A chain tensioner's slide moves up and down on the inner face of a robot's side plate. We need the piece that guides it and keeps it on the plate, yet leaves it free to move when a chain is tensioned from outside.

From the plate's inner face: the slide is 10 mm thick, with an upright slot 13.2 mm wide. The plate has two 9 mm holes, 22 mm apart in height, for M8 screws from outside that enter by 12 mm. A chain runs 15.5 mm from the plate. A 22 mm round spacer stands on the slide, its axis 22 mm beside the slot's.

The chain's pull tilts the slide, which then drags at one end of your piece with up to 2 kN. The space is greased and closed, and can't be reached once the robot is built. We need 600 a year.

Clamping the slide itself would mean loosening screws at every adjustment, so the guide is a T-nut that stays tight. Its tongue is 10.1 mm deep against a 10 mm slide. The screws pull the tongue hard onto the plate, and the slide keeps 0.1 mm of room under the head.

The tongue is 13 mm wide in the 13.2 mm slot and 35 mm long with round ends, so it also keeps the slide upright. The head is 18 × 42 mm and 3 mm thick. It clears the spacer by 2 mm and the chain by 2.4.

If the 2 kN rests on only 15 mm of both lips, each bends at about 58 MPa. I use 7075-T6, which also gives strong threads: two M8 through the full 13.1 mm. The piece is milled from bar, since the 0.1 mm play depends on the tongue's depth, and anodised.

The part in CadQuery (millimetres):

```python
"""Nut bar. A T-nut: its tongue is screwed tight to the side plate, and its head leaves the greased slide free to run.

The plate's inner face lies at y = 160, with the slide and the chain on its -y side; z points up."""

import cadquery as cq

HULL_SIDE = 170
PLATE = 10
HULL_INSIDE = HULL_SIDE - PLATE
SLIDE_T = 10
SLIDE_PLAY = 0.1
SLIDE_SCREW_Z = (130, 152)
TONGUE_W = 13
NUT_BAR_W = 18
NUT_BAR_T = 3
SLIDE_FACE = HULL_INSIDE - SLIDE_T
TENSIONER_SCREW_M = 8

(low, high), face = SLIDE_SCREW_Z, SLIDE_FACE - SLIDE_PLAY
middle = (0, face, (low + high) / 2)

head = (
    cq.Workplane("XZ", origin=middle)
    .rect(NUT_BAR_W, high - low + 20)
    .extrude(NUT_BAR_T)
    .edges("|Y")
    .fillet(4)
)
tongue = (
    cq.Workplane("XZ", origin=middle)
    .slot2D(high - low + TONGUE_W, TONGUE_W, 90)
    .extrude(-(HULL_INSIDE - face))
)
holes = (
    cq.Workplane("XZ", origin=(0, HULL_INSIDE, 0))
    .pushPoints([(0, z) for z in SLIDE_SCREW_Z])
    .circle(TENSIONER_SCREW_M / 2)
    .extrude(HULL_INSIDE - face + NUT_BAR_T)
)

result = head.union(tongue).cut(holes)
```
